A MIG torch must sit rigidly on a welding robot's tool flange. From the flange's centre, the torch's axis passes a point 148 mm to the side and 114 mm in front of the face, tilted 45° in that plane, with its hose end pointing away from the flange's centre and back past its face.

The flange has four M6 threads on Ø50, a 6 mm dowel at 25 mm radius, midway between two of them on the side away from the torch, standing 6 mm out, and a Ø31.45 centring ring, standing 3 mm out. The torch, 1.1 kg, wears an insulating sleeve of Ø32, gripped over 22 mm. A separate cap closes over half of it with two M4 screws, 41 mm apart, which reach 7.5 mm in. A 5 x 16 mm ceramic pin, half its length in the sleeve and torch, fixes roll and height. The hose pulls with up to 60 N, 242 mm from the clamp. 200 a year.

The torch's place must return after every removal, so I mill foot, arm and half clamp from one block of 6061-T6 rather than bolt them together. 

The foot is 12 mm thick and 50 mm wide, with a recess of 31.5 x 3.5 mm for the ring and a blind hole for the dowel. From it an arm 22 mm thick, the sleeve's grip length, slants out at 45°, with an 11 mm radius in the inner corner.

The hose's pull acts up to 308 mm from the foot's screws: 60 x 0.308 = 18.5 N m. Across two 6.6 mm holes the foot has 883 mm³, so it sees 21 MPa.

The clamp's face stops 0.5 mm short of the torch's axis, so the cap grips before the faces meet. Its M4 threads are 10 mm deep. The ceramic pin is bonded into a 9 mm deep hole at the bottom of the half bore.

The model, in CadQuery:

```python
"""Torch bracket. Its origin is on the torch's axis, in the middle of the clamp; z runs up that axis to the hose, x along the arm, away from the flange."""

import math
import cadquery as cq

EDGE = 0.3  # the dowel's hole is so much deeper than the dowel stands out
GLUE_GAP = 0.03
CLEAR = {2.5: 2.9, 3: 3.4, 4: 4.5, 5: 5.5, 6: 6.6, 8: 9, 10: 11}
CAST_R = 3
TOOL_RIM = 63
TOOL_CIRCLE = 50
TOOL_RECESS = 31.5
TOOL_RECESS_H = 6
TOOL_PIN = 6
TOOL_PIN_H = TOOL_RECESS_H + EDGE  # the dowel is shut in between two blind holes of this depth
BRACKET_W, BRACKET_T, BRACKET_FOOT, BRACKET_ROOT, BRACKET_L, BRACKET_SLANT, BRACKET_R = 50, 22, 12, 40, 153, 45, 11
CLAMP_BORE = 32
CLAMP_GAP = 1
CLAMP_SCREWS = 41
CLAMP_THREAD_L = 10
BRACKET_RECESS_H = 3.5
TORCH_PIN, TORCH_PIN_L = 5, 16  # a ceramic dowel, bonded into the bracket, passes the insulator into the shank, and fixes the torch's roll and height

CLAMP_ON_FLANGE = (
    cq.Location((BRACKET_ROOT, 0, -BRACKET_FOOT / 2))
    * cq.Location((0, 0, 0), (0, 1, 0), BRACKET_SLANT)
    * cq.Location((BRACKET_L, 0, 0))
)
BRACKET_SEAT = CLAMP_ON_FLANGE.inverse  # the tool flange, seen from the clamp
TORCH_PIN_HOLE = TORCH_PIN_L / 2 + 1


def bracket_body():
    """The bracket from the side: a foot on the flange and a slanted arm."""
    slant = math.radians(BRACKET_SLANT)
    knee = BRACKET_T / 2 / math.sin(slant) - BRACKET_FOOT / 2 / math.tan(slant)
    foot = [(BRACKET_ROOT + knee, 0), (-TOOL_RIM / 2, 0), (-TOOL_RIM / 2, -BRACKET_FOOT), (BRACKET_ROOT - knee, -BRACKET_FOOT)]
    places = [(BRACKET_SEAT * cq.Location((x, 0, z))).toTuple()[0] for x, z in foot]
    heel, toe, tip, crook = [(p[0], p[2]) for p in places]
    return (
        cq.Workplane("XZ")
        .polyline([heel, toe, tip, crook, (-CLAMP_GAP / 2, -BRACKET_T / 2), (-CLAMP_GAP / 2, BRACKET_T / 2)])
        .close()
        .extrude(BRACKET_W / 2, both=True)
        .edges(cq.selectors.NearestToPointSelector((tip[0], 0, tip[1])))
        .fillet(CAST_R)
        .edges(cq.selectors.NearestToPointSelector((crook[0], 0, crook[1])))
        .fillet(BRACKET_R)
    )


clamp_bore = cq.Workplane("XY").circle(CLAMP_BORE / 2).extrude(BRACKET_T, both=True)
clamp_threads = (
    cq.Workplane("YZ", origin=(-CLAMP_GAP / 2, 0, 0))
    .pushPoints([(-CLAMP_SCREWS / 2, 0), (CLAMP_SCREWS / 2, 0)])
    .circle(4 / 2)
    .extrude(-CLAMP_THREAD_L)
)
# its middle is at the bottom of the bracket's half bore
torch_pin = (
    cq.Workplane("YZ", origin=(1 - CLAMP_BORE / 2, 0, 0))
    .circle((TORCH_PIN + GLUE_GAP) / 2)
    .extrude(-TORCH_PIN_HOLE - 1)
)

seat = cq.Plane(BRACKET_SEAT)
recess = cq.Workplane(seat).circle(TOOL_RECESS / 2).extrude(-BRACKET_RECESS_H)
flange_screws = (
    cq.Workplane(seat)
    .polarArray(TOOL_CIRCLE / 2, 45, 360, 4)
    .circle(CLEAR[6] / 2)
    .extrude(-BRACKET_FOOT)
)
flange_pin = (
    cq.Workplane(seat)
    .center(-TOOL_CIRCLE / 2, 0)
    .circle((TOOL_PIN + 0.1) / 2)
    .extrude(-TOOL_PIN_H)
)

result = (
    bracket_body()
    .cut(clamp_bore)
    .cut(clamp_threads)
    .cut(torch_pin)
    .cut(recess)
    .cut(flange_screws)
    .cut(flange_pin)
)
```
